- Job: insulate the copper from the iron in one slot of a small servo motor's stator.
- Slot, measured from the motor axis: it runs from radius 28.6 to 35.8 mm, 6.4 mm wide at the inner end and 7.5 mm at the widest, with a round floor of 3.76 mm radius. The core is 45 mm long.
- The core is stacked from sheets that may lie about 0.1 mm out of line.
- Wires drop in through a 2.2 mm mouth at the inner end: 64 turns of 0.6 mm wire.
- A separate cap closes the mouth. Its legs lie against the inside of this part out to radius 30.8 mm.
- The amplifier runs on 200 V mains. The winding may reach 140 °C and is varnished afterwards.
- 108,000 a year.

The liner has to cover the whole slot wall and still leave room for the copper. I use a 0.25 mm PET laminate of class F, cut flat on a steel-rule die and curved hot over a form. A cheap die suits a plain rectangle, even at 108,000 a year.

The curve follows the slot with 0.11 mm to spare all round, so a sheet that stands proud does not scrape the film; varnish fills the space later. The open edges stop at radius 28.8 mm, 0.2 mm short of the slot's shoulder. That gives the cap's legs 2 mm of overlap.

Length is 49 mm, so 2 mm stands out at each end, where the wires turn over the core's sharp edge. The 64 turns hold 64 x 0.283 = 18 mm² of copper, about half of the lined space.

CAD program (CadQuery, mm):

```python
"""Slot liner."""

import math
import cadquery as cq

SHEET, FULL_SHEETS, END_SHEETS = 0.5, 82, 4
SLOTS = 18
TOOTH = 3.6
SLOT_TOP = 28.6
SLOT_FLOOR = 35.8
SLOT_ROUND = (SLOT_FLOOR * math.sin(math.pi / SLOTS) - TOOTH / 2) / (1 + math.sin(math.pi / SLOTS))
FILM, LINER_PAST, LINER_TOP = 0.25, 2, SLOT_TOP + 0.2
STAGGER = 0.11  # room round the liner for sheets that lie out of line; the varnish fills it
STACK = (FULL_SHEETS + 2 * END_SHEETS) * SHEET
LINER_LENGTH = STACK + 2 * LINER_PAST


def slot_half_width(radius, inset=0):
    half = math.radians(180 / SLOTS)
    return radius * math.tan(half) - (TOOTH / 2 + inset) / math.cos(half)


def slot_room(inset, top):
    """One slot along +x, between teeth of even width, from the radius top to its round floor; smaller by inset."""
    half, radius = math.radians(180 / SLOTS), SLOT_ROUND - inset
    x, y = SLOT_FLOOR - SLOT_ROUND - radius * math.sin(half), radius * math.cos(half)
    return (
        cq.Workplane("XY")
        .moveTo(x, y)
        .lineTo(top, slot_half_width(top, inset))
        .lineTo(top, -slot_half_width(top, inset))
        .lineTo(x, -y)
        .threePointArc((SLOT_FLOOR - inset, 0), (x, y))
        .close()
    )


liner = slot_room(STAGGER, LINER_TOP).extrude(LINER_LENGTH / 2, both=True)
liner = liner.cut(slot_room(STAGGER + FILM, SLOT_TOP).extrude(LINER_LENGTH / 2, both=True))

result = liner
```
